- Closes the top of a robot's cabinet and carries a six-axis arm.
- Datum: cabinet centre, x rearward, z = 0 on the frame's top, mm.
- Frame below: 40 mm slotted profile, slot 8, taking M6 nuts. Side rails at y ±238; cross rails at x −208, −68 and 215.
- Sheets bound the opening at x −398 and 235, and at y ±258.
- Arm foot: 149 across, flange 10 thick, centred at (−138, 0). Four M8 screws on a 132 circle at 45 degrees to x; two 8 mm dowels on the same circle, in line with y. They must place the arm again after removal.
- The arm's cable passes the foot's centre in a grommet for a 30 hole.
- Load: a tipping moment of 170 N m in any direction.
- 50 a year, indoors.

The arm's moment must reach the frame without the plate flexing, and the arm must return to its place. A 10 mm plate of 6061 does both. It is laser-cut; the arm's holes are drilled, tapped and reamed in one jig, so that screws and dowels agree.

At 170 N m two screws, 93 mm from the opposite pair, pull with 170 / 0.093 / 2 = 910 N each. Along a diagonal one screw works against the opposite one, 132 mm away, and pulls with up to 170 / 0.132 = 1290 N, which is still little for an M8. The M8 threads run through the full 10 mm, 1.25 diameters, and need no nuts below. The dowel holes are 7.98, a press fit.

The foot overlaps both cross rails by about 24 mm, so it presses over profile and not over an open span. Ten 6.6 holes take M6 screws: six along the side rails and four in the cross rails beside the arm, where the moment enters. The plate is 632 x 515 in an opening of 633 x 516, which leaves 0.5 mm of play at each edge. A plate as large as the opening would have none: cut a few tenths over size, it would hold the sheets off the frame. It is anodised black.

The part in build123d (millimetres):

```python
"""Top plate."""

from build123d import *

LEAD_HOLE = 30
CAB_L = 800
CAB_W = 520
PANEL_T = 2
PROFILE = 40
TOP_T = 10
TOP_END = 235
TOP_PLAY = 0.5  # at each edge, to the sheets round the opening
FRAME_X, FRAME_Y = CAB_L / 2 - PANEL_T - PROFILE / 2, CAB_W / 2 - PANEL_T - PROFILE / 2
LOW_RAIL_L = 2 * FRAME_X + PROFILE
ARM_X = -138
BEAM_X = (ARM_X - 70, ARM_X + 70, TOP_END - PROFILE / 2)
TOP_SCREWS = [(x, y) for x in (-320, ARM_X, 150) for y in (-FRAME_Y, FRAME_Y)] + [(x, y) for x in BEAM_X[:2] for y in (-90, 90)]
FOOT_CIRCLE = 132
FOOT_PIN = 8
CLEAR = {2.5: 2.9, 3: 3.4, 4: 4.5, 5: 5.5, 6: 6.6, 8: 9, 10: 11}
UP = (Align.CENTER, Align.CENTER, Align.MIN)
CUT = Mode.SUBTRACT


def circle_of(radius, count, start=0):
    return [Rot(0, 0, start + 360 * k / count) * Pos(radius, 0, 0) for k in range(count)]


def rod(d, z0, z1, mode=Mode.ADD):
    with Locations((0, 0, min(z0, z1))):
        Cylinder(d / 2, abs(z1 - z0), align=UP, mode=mode)


def bore(d, z0, z1):
    rod(d, z0, z1, CUT)


def block(x0, x1, y0, y1, z0, z1, mode=Mode.ADD):
    with Locations(((x0 + x1) / 2, (y0 + y1) / 2, (z0 + z1) / 2)):
        Box(abs(x1 - x0), abs(y1 - y0), abs(z1 - z0), mode=mode)


with BuildPart() as part:
    block(TOP_PLAY - LOW_RAIL_L / 2, TOP_END - TOP_PLAY, PANEL_T + TOP_PLAY - CAB_W / 2, CAB_W / 2 - PANEL_T - TOP_PLAY, 0, TOP_T)
    with Locations(TOP_SCREWS):
        bore(CLEAR[6], 0, TOP_T)
    with Locations((ARM_X, 0)):
        bore(LEAD_HOLE, 0, TOP_T)  # the arm's lead
        with Locations(circle_of(FOOT_CIRCLE / 2, 4, 45)):
            bore(8, 0, TOP_T)
        with Locations(circle_of(FOOT_CIRCLE / 2, 2, 90)):
            bore(FOOT_PIN - 0.02, 0, TOP_T)

result = part.part
```
